Between the slide's table and its guide blocks there is a gap of 16.5 mm on each side. Fill it with one piece per rail, 60 a year.

Datum: the middle of the piece, over the rail, with -x toward the drive screw. Below are two blocks, 70 wide and 84 long, centred at y = ±45, each with M8 threads on 57 x 45. The table's screws come down into these. The table also brings two 6 mm dowels at y = ±45, 5 long, and has an M6 thread at the middle.

Each block sees up to about 0.8 kN down, or 0.5 kN up. Both sides must be equally high. The table needs 0.25 mm of sideways play on the M8 screws, to centre itself on the ball nut.

At the end of travel, a bearing flange comes in on the screw's side. It reaches from the screw as far as x = -32.5, and inward to y = ±85. The table ends at y = ±100.

The load is small, so equal height matters most. Each riser is a plain plate of 6061-T6 flat bar, 70 x 176 x 16.5, and the two of a slide are faced at one setting.

At 176 long it covers both blocks, which measure 174 over their ends. Its inner corners would then strike the bearing flange, so they are notched 6.5 wide and 8 long. This clears the flange by 4 sideways and 5 lengthwise. The notch has a 5.5 radius for the cutter.

Eight holes of 8.5 give the M8 screws the 0.25 mm of play asked for. Two holes of 6.02 slide over the table's dowels. One M6 screw from below, its head sunk 7, keeps the riser on the table while the fitter lowers both on to the blocks. It is anodised, with the dowel holes masked.

CAD program (CadQuery, mm):

```python
"""Riser. The origin is in the middle of its underside, which lies on the blocks; z points up to the table."""

import cadquery as cq

EDGE = 0.5  # chamfer on plates and at the mouths of holes
CLEARANCE = {5: 5.5, 6: 6.6, 8: 9}  # ISO 273 medium
DOWEL_SLIDING = 6.02
BLOCK_W = 70
BLOCK_PITCH, BLOCK_SPACING = (57, 45), 90
RISER_L, RISER_T = 176, 16.5
RISER_SINK_D = 11
RISER_SINK = 7
RISER_HOLE_D = 8.5  # leaves 0.25 of play all round an M8 screw
NOTCH_W, NOTCH_L, NOTCH_R = 6.5, 8, 5.5  # the risers' inner corners pass the bearing flanges
SIDES = (-1, 1)


def corners(pitch, about=(0, 0)):
    return [(about[0] + i * pitch[0] / 2, about[1] + j * pitch[1] / 2) for i, j in ((-1, -1), (1, -1), (1, 1), (-1, 1))]


RISER_DOWELS = [(0, side * BLOCK_SPACING / 2) for side in SIDES]
RISER_HOLES = [hole for block in RISER_DOWELS for hole in corners(BLOCK_PITCH, block)]

# As wide as a block; the notched side, at -x, faces the screw.
notches = (
    cq.Workplane("XY")
    .pushPoints([(-BLOCK_W / 2, side * RISER_L / 2) for side in SIDES])
    .rect(2 * NOTCH_W, 2 * NOTCH_L)
    .extrude(RISER_T)
    .edges("|Z")
    .fillet(NOTCH_R)
)
riser = (
    cq.Workplane("XY")
    .box(BLOCK_W, RISER_L, RISER_T, centered=(True, True, False))
    .edges("|Z and >X")
    .chamfer(EDGE)
    .cut(notches)
    .faces("|Z")
    .edges()
    .chamfer(EDGE)
)

# dowel holes, with chamfered mouths at the top
riser = (
    riser.faces(">Z")
    .workplane(origin=(0, 0, 0))
    .pushPoints(RISER_DOWELS)
    .hole(DOWEL_SLIDING)
    .faces(">Z")
    .edges(cq.selectors.RadiusNthSelector(0))
    .chamfer(EDGE)
)

# sunk screw that enters along +z
riser = (
    riser.faces("<Z")
    .workplane(origin=(0, 0, 0))
    .cboreHole(CLEARANCE[6], RISER_SINK_D, RISER_SINK)
    .faces("<Z")
    .edges(cq.selectors.NearestToPointSelector((0, 0, 0)))
    .chamfer(EDGE)
)

riser = riser.faces(">Z").workplane(origin=(0, 0, 0)).pushPoints(RISER_HOLES).hole(RISER_HOLE_D)

result = riser
```
